Inside a thermal cycler, a circuit board's 94 mm wide tongue leaves the cooling duct through a notch in the duct's end wall, and this seal must keep warm exhaust from blowing over the board into the electronics beyond. From the board's top face, the 1.5 mm steel wall rises 6.5 mm beside the notch, which is 97 mm wide, open at the top and cut down to 1 mm below the 2 mm thick board; the deck above has a 98 mm wide opening up to 8.5 mm, which is open on the exhaust side too and runs on to 31.5 mm beyond the wall, and the module's steel frame lies at 15 mm. The board belongs to a module that users lift straight up and out, so the seal travels with it and must pass both openings without catching; it sees only light air pressure, and 3,000 are needed a year.

The notch has to stay open at the top so that the module can lift out, so the seal rides on the board and closes the notch above it when the module comes down.

I cut it from 8 mm foam on a steel-rule die, as a strip 94 × 16 mm, stand it on edge and glue it to the board. Foam does no harm if it brushes the sheet metal, and it puts little load on the board: soft foam pressed by 1 mm in 16 pushes back with about 5 kPa, which is 4 N on 94 × 8 mm.

It is as wide as the tongue. That leaves 1.5 mm on each side in the notch and 2 mm in the deck, so it lifts out without rubbing. The leak that remains beside it in the notch is 2 × 1.5 × 6.5 = 20 mm², against 97 × 6.5 = 630 mm² without a seal.

At 16 mm high it fills the 15 mm between board and frame, and the frame presses it by 1 mm. A 10 mm strip would stand 3.5 mm above the wall, but exhaust would rise through the deck's opening, cross the strip in the 94 × 5 = 470 mm² under the frame and come down again beyond the wall. The 8 mm depth spans the 1.5 mm wall with about 3 mm to spare on either side, so its place on the board isn't critical.

The strip doesn't keep the exhaust in alone; it needs two more pieces of foam, which belong to its neighbours. Air can pass round its ends above the deck and come down beyond the wall, so I ask the deck's designer for a U, 8 mm high and 7 mm wide, glued round the three edges of the opening beyond the wall. Its legs start at the wall, beside the strip's ends, and the frame presses it to 6.5 mm. Another 97 × 1 = 97 mm² is open under the board, so I ask the board's designer for a strip 94 × 8 × 2 mm glued under the tongue, right below this one, which closes on the notch's lower edge.

With both in place, three gaps stay open: the 20 mm² beside the strip in the notch, 2 × 1.5 × 3 = 9 mm² beside the board and the foam under it, and 2 × 2 × 8.5 = 34 mm² beside the strip from the wall's top up to the frame. That is 63 mm² in all round the tongue. Beside the opening, the wall also ends 0.5 mm under the deck, which leaves (280 − 98) × 0.5 = 91 mm² more, so I ask the deck's designer for a 1 mm foam tape under the deck too, along the wall's top.

The part in build123d (millimetres):

```python
"""Tongue seal. Fills the duct's notch over the board"""

from math import radians, tan
from build123d import *

Z = Vector(0, 0, 1)
CUT = Mode.SUBTRACT
STAND = (Align.CENTER, Align.CENTER, Align.MIN)
TONGUE = (47, 114)


def on(points, way=Z):
    return Locations(*[Plane(p, z_dir=way).location for p in points])


def peg(points, way, d, length, draft=0, mode=Mode.ADD):
    with on(points, way):
        if draft:
            Cone(d / 2, d / 2 - length * tan(radians(draft)), length, align=STAND, mode=mode)
        else:
            Cylinder(d / 2, length, align=STAND, mode=mode)


def bore(points, way, d, depth, draft=0):
    peg(points, way, d, depth, draft, CUT)


def pad(plane, spots, w, h, r, depth, draft=0, mode=Mode.ADD):
    """Rounded rectangles, extruded from a plane."""
    with BuildSketch(plane) as sketch, Locations(*spots):
        RectangleRounded(w, h, r) if r else Rectangle(w, h)
    extrude(sketch.sketch, depth, taper=draft, mode=mode)


w = 2 * TONGUE[0]
h = 8
r = 0  # cut from sheet as thick as h, and stood on edge
t = 16  # free height; the module's frame presses it to 15
window = None
holes = ()

with BuildPart() as part:
    pad(Plane.XY, [(0, 0)], w, h, r, t)
    if window:
        pad(Plane.XY, [(0, 0)], *window, t, mode=CUT)
    for points, d in holes:
        bore(points, Z, d, t)

result = part.part
```
